- Holds a depth camera beside a robot gripper so that it sees the fingertips.
- Datum: centre of the adapter's flat underside, 63 across; Z up, mm. The bracket lies under it.
- One M6 button-head bolt at (0, −25), 5 N m. The adapter is 8 thick, with a recess of 12 × 3.7 in its underside round the bolt. A steel sleeve, 8.5 across and 11 long, runs down through it from the arm's flange and must take the bolt's final load.
- A pin of 3 at (16.1, −19.2) reaches 3 below the underside.
- The gripper's frame fills everything behind y −13.
- Camera: 90 × 25 × 25, 72 g, two M3 threads 45 apart along X and 4 deep in its back. Centre of the back at x 32.5, y −64, no more than 20 below the datum. It looks down, leaning 10° toward +Y.
- Indoors; 20 a year.

A wedge gives the camera its 10° with no joint to slip: about 4 mm thick at the frame and 15 mm at the far end. It is printed in PETG on its flat top, so the layers run outward from the bolt toward the camera.

The sleeve reaches 3 mm past the adapter once it stands on the arm's flange, and the floor under the bolt's head is 3.3 mm thick. The head therefore presses the floor by 0.3 mm, partly into the adapter's recess, before steel takes the load.

The sleeve locates the bracket in a drilled 8.6 mm hole. The pin only has to stop it turning, so its slot is 3.1 mm wide but 4 mm long, pointing at the sleeve. A small error in their spacing then does no harm.

Two M3x10 screws pass through 7 mm of plastic and leave 3 mm of thread in the camera's 4 mm holes. A pocket of 32 × 14 × 9 mm lies behind the camera. The edge stops at y −13.5, half a millimetre from the frame.

The model, in CadQuery:

```python
"""Camera bracket. A wedge under the adapter, located by the front sleeve, squared by a pin and held by the front flange bolt. Its top is z = 0."""

import math
import cadquery as cq

PUSH = 0.3  # in all, where a part is pushed into a printed slot
LEAD_IN = 0.5
CLEAR = {2: 2.4, 2.5: 2.9, 3: 3.4, 6: 6.6}
BOSS_Y = 13
ADAPTER_T = 8
FLANGE_PCD = 50
ADAPTER_SINK_D = 12
SLEEVE_SLIP = 8.6
FRONT_SLEEVE_L = 11
SLEEVE_NIP = 0.3
PIN_L = 8
PIN_SUNK = 5
PIN_ANGLE = -50
PIN_SLOT = (4, 3.1)
TILT = 10
BRACKET_X0, BRACKET_X1, BRACKET_Y, BRACKET_EDGE, BRACKET_R = -15, 65, 77, 4, 2.5
BRACKET_FLOOR, CAMERA_SCREW_GRIP = FRONT_SLEEVE_L + SLEEVE_NIP - ADAPTER_T, 7
BRACKET_GAP = 0.5  # between its thin edge and the frame's boss
BRACKET_POCKET = (32, 14, 9)  # behind the camera
CAMERA_X, CAMERA_Y = 32.5, 64  # the colour lens lies in the middle plane
CAMERA_H = 25
CAMERA_HOLES = 45
SINK_D = 5.9


def pocket(place, length, width, depth):
    """A rectangular pocket down the Z of the workplane, with a chamfered mouth."""
    return (
        place.rect(length + 2 * LEAD_IN, width + 2 * LEAD_IN)
        .workplane(offset=-LEAD_IN)
        .rect(length, width)
        .workplane(offset=LEAD_IN - depth)
        .rect(length, width)
        .loft(ruled=True)
    )


def wedge_depth(y):
    """The camera bracket's thickness at y from the middle plane."""
    return BRACKET_EDGE + (y - BOSS_Y) * math.tan(math.radians(TILT))


def camera_seat():
    """The middle of the camera's back on the bracket; Z is the line of sight."""
    return cq.Workplane(origin=(CAMERA_X, -CAMERA_Y, -wedge_depth(CAMERA_Y))).transformed(rotate=(180 + TILT, 0, 0))


edge = BOSS_Y + BRACKET_GAP
bracket = (
    cq.Workplane("YZ", origin=(BRACKET_X0, 0, 0))
    .polyline([(-edge, 0), (-BRACKET_Y, 0), (-BRACKET_Y, -wedge_depth(BRACKET_Y)), (-edge, -wedge_depth(edge))])
    .close()
    .extrude(BRACKET_X1 - BRACKET_X0)
)
bracket = bracket.edges("|X").edges(">Y").edges("<Z").chamfer(LEAD_IN)


def is_rounded(e):
    """The edges of the thick end, and the two long sloping ones."""
    c = e.Center()
    thick_end = c.y < -BRACKET_Y + 0.01
    sloping = e.Length() > CAMERA_HOLES and c.y < -FLANGE_PCD / 2 and c.z < -BRACKET_EDGE
    return thick_end or sloping


bracket = bracket.edges().filter(is_rounded).fillet(BRACKET_R)

# the sleeve's bore, with a chamfered mouth, and the sink below it
sleeve_r, sink_r = SLEEVE_SLIP / 2, ADAPTER_SINK_D / 2
sleeve = (
    cq.Workplane("XZ", origin=(0, -FLANGE_PCD / 2, 0))
    .polyline([
        (0, 0),
        (sleeve_r + LEAD_IN, 0),
        (sleeve_r, -LEAD_IN),
        (sleeve_r, -BRACKET_FLOOR),
        (sink_r, -BRACKET_FLOOR),
        (sink_r, -BRACKET_FLOOR - ADAPTER_T),
        (0, -BRACKET_FLOOR - ADAPTER_T),
    ])
    .close()
    .revolve(360, (0, 0, 0), (0, 1, 0))
)
bracket = bracket.cut(sleeve)

# the pin's slot points at the sleeve
pin_angle = math.radians(PIN_ANGLE)
pin = cq.Workplane(
    origin=(FLANGE_PCD / 2 * math.cos(pin_angle), FLANGE_PCD / 2 * math.sin(pin_angle), 0)
).transformed(rotate=(0, 0, (90 + PIN_ANGLE) / 2))
bracket = bracket.cut(pocket(pin, *PIN_SLOT, PIN_L - PIN_SUNK + PUSH))

# D435: two M3, 45 apart
bracket = bracket.cut(pocket(camera_seat(), *BRACKET_POCKET))
screws = camera_seat().rarray(CAMERA_HOLES, 1, 2, 1).circle(CLEAR[3] / 2).extrude(-CAMERA_SCREW_GRIP)
sinks = (
    camera_seat()
    .workplane(offset=-CAMERA_SCREW_GRIP)
    .rarray(CAMERA_HOLES, 1, 2, 1)
    .circle(SINK_D / 2)
    .extrude(-CAMERA_H)
)
bracket = bracket.cut(screws).cut(sinks)

result = bracket
```
